- Carries the drive out of a toy gearbox. z 0 is the box's outer face; mm.
- Inside, a 10-tooth pinion, module 0.5, shifted +0.35, drives it at 12 centres, from z −10.2 to −6.2. Reduction 3.8 to 1.
- It turns on a fixed 2 mm pin ending at z −2.8, and in a bore between z −6.1 and 0, which is 10.5 at z 0 and widens inward at 0.7° a side to 10.65.
- A post stops it at z −9.6. The neighbouring gear's wheel reaches z −10.2.
- Outside it drives module 0.8 wheels shifted −0.35: 60 teeth at 28 centres (z 2.4 to 8.4), or 24 teeth at 13.6 centres (z 0.3 to 4.3, or 2.8 to 8.4).
- Nothing may pass z 8.
- It is put in from inside the box.
- Worst tooth load outside: 21.5 N when stalled.
- Greased, about 55 rpm. 400,000 a year.

Centres and ratios settle the teeth: 38 of module 0.5 inside and 10 of module 0.8 outside. I mould both with the journal between them in acetal, so there is no joint to slip.

The pinion is 9.9 mm over its tips. The journal grows from 10.35 mm at the pinion to 10.5 mm at the wheel, with the same taper as the bore, so the gear slips in from inside and runs with 0.16 mm of play. Shifting the pinion's teeth outward by 0.35 thickens their roots and removes most of the undercut that ten teeth would have.

The pinion runs to z 6.8, so every driven wheel meshes over at least 4 mm. Stalled, a tooth sees about 21.5 / (4 × 0.8 × 0.3) = 22 MPa, well within acetal's strength.

The fine wheel is 3 mm thick, with 0.2 and 0.3 mm free at its faces. A journal that ended at z 0.2 would lie only 0.1 mm under the 24-tooth wheel that starts at z 0.3, and would rub on that wheel's teeth when the gear rises by its 0.3 mm. So the journal ends and the pinion's teeth begin at z −0.4; even with the gear raised, the journal stays 0.1 mm below the box's face and 0.4 mm clear of that wheel. A blind 2.12 mm bore runs on the pin. A ring-shaped hollow round it and a 3 mm core in the pinion keep the walls of journal and pinion between 1 and 2 mm, so they shrink evenly. The floor between the two is 1.6 mm thick.

CAD program (FreeCAD, mm):

```python
"""Output gear."""

import math
import FreeCAD as App
import Part
from FreeCAD import Vector

Z = Vector(0, 0, 1)
PIN_DRAFT = 0.7
FINE, COARSE = 0.5, 0.8  # modules, at 20 degrees
PINION = 10
WHEEL = 38
SHIFT, BACKLASH = 0.35, 0.1  # in modules: pinions are shifted out and wheels in, and each is thinned
WHEEL_T = 3
GEAR_PIN = (2, 14)
GEAR_BORE = GEAR_PIN[0] + 0.12
OUTPUT_WHEEL_Z, OUTPUT_JOURNAL_D, OUTPUT_TIP = -9.4, 10.4, 6.8
OUTPUT_JOURNAL_END = -0.4  # it stays below the box's face when the gear rises by 0.3, clear of the driven wheel


def tan(degrees):
    return math.tan(math.radians(degrees))


def polar(radius, degrees):
    return radius * math.cos(math.radians(degrees)), radius * math.sin(math.radians(degrees))


def peg(d, tip, root, draft=PIN_DRAFT):
    """A round pin on the Z axis that is d across at its tip and widens by draft toward its root."""
    length = abs(root - tip)
    way = Vector(0, 0, math.copysign(1, root - tip))
    return Part.makeCone(d / 2, d / 2 + length * tan(draft), length, Vector(0, 0, tip), way)


def turned(profile):
    """A body of revolution from corners (radius, place along the axis)."""
    points = [Vector(r, 0, z) for r, z in profile]
    return Part.Face(Part.makePolygon(points + points[:1])).revolve(Vector(0, 0, 0), Z, 360)


def toothed(count, module, z):
    """The outline of an involute gear at height z, with a tooth on +x."""
    shift = SHIFT if count == PINION else -SHIFT
    pitch = module * count / 2
    base, root = pitch * math.cos(math.radians(20)), pitch - module * (1.25 - shift)
    tip = pitch + module * (1 + shift - 0.15 * (count == PINION))

    def involute(r):
        angle = math.acos(min(base / r, 1))
        return math.degrees(math.tan(angle) - angle)

    def half(r):
        return math.degrees((math.pi / 2 + 2 * shift * tan(20) - BACKLASH) / count) + involute(pitch) - involute(r)

    def at(r, way, tooth):
        return Vector(*polar(r, 360 * tooth / count + way * half(r)), z)

    start = max(base, root)
    middle = 0.6 * start + 0.4 * tip
    edges = []
    for k in range(count):
        if root < base:
            edges.append(Part.makeLine(at(root, -1, k), at(base, -1, k)))
        edges.append(Part.Arc(at(start, -1, k), at(middle, -1, k), at(tip, -1, k)).toShape())
        edges.append(Part.makeLine(at(tip, -1, k), at(tip, 1, k)))
        edges.append(Part.Arc(at(tip, 1, k), at(middle, 1, k), at(start, 1, k)).toShape())
        if root < base:
            edges.append(Part.makeLine(at(base, 1, k), at(root, 1, k)))
        edges.append(Part.makeLine(at(root, 1, k), at(root, -1, (k + 1) % count)))
    return Part.Face(Part.Wire(edges))


wheel_top = OUTPUT_WHEEL_Z + WHEEL_T
gear = toothed(WHEEL, FINE, OUTPUT_WHEEL_Z).extrude(Z * WHEEL_T)
gear = gear.fuse(peg(OUTPUT_JOURNAL_D - 0.05, OUTPUT_JOURNAL_END, wheel_top))
gear = gear.fuse(toothed(PINION, COARSE, OUTPUT_JOURNAL_END).extrude(Z * (OUTPUT_TIP - OUTPUT_JOURNAL_END)))
gear = gear.removeSplitter()
gear = gear.cut(turned([(2.1, OUTPUT_WHEEL_Z - 1), (3.8, OUTPUT_WHEEL_Z - 1), (3.6, -2), (2.3, -2)]))
gear = gear.cut(Part.makeCylinder(GEAR_BORE / 2, -2.6 - (OUTPUT_WHEEL_Z - 1), Vector(0, 0, OUTPUT_WHEEL_Z - 1)))
gear = gear.cut(peg(3, -1.2, OUTPUT_TIP + 1))

result = gear
Part.show(result)
```
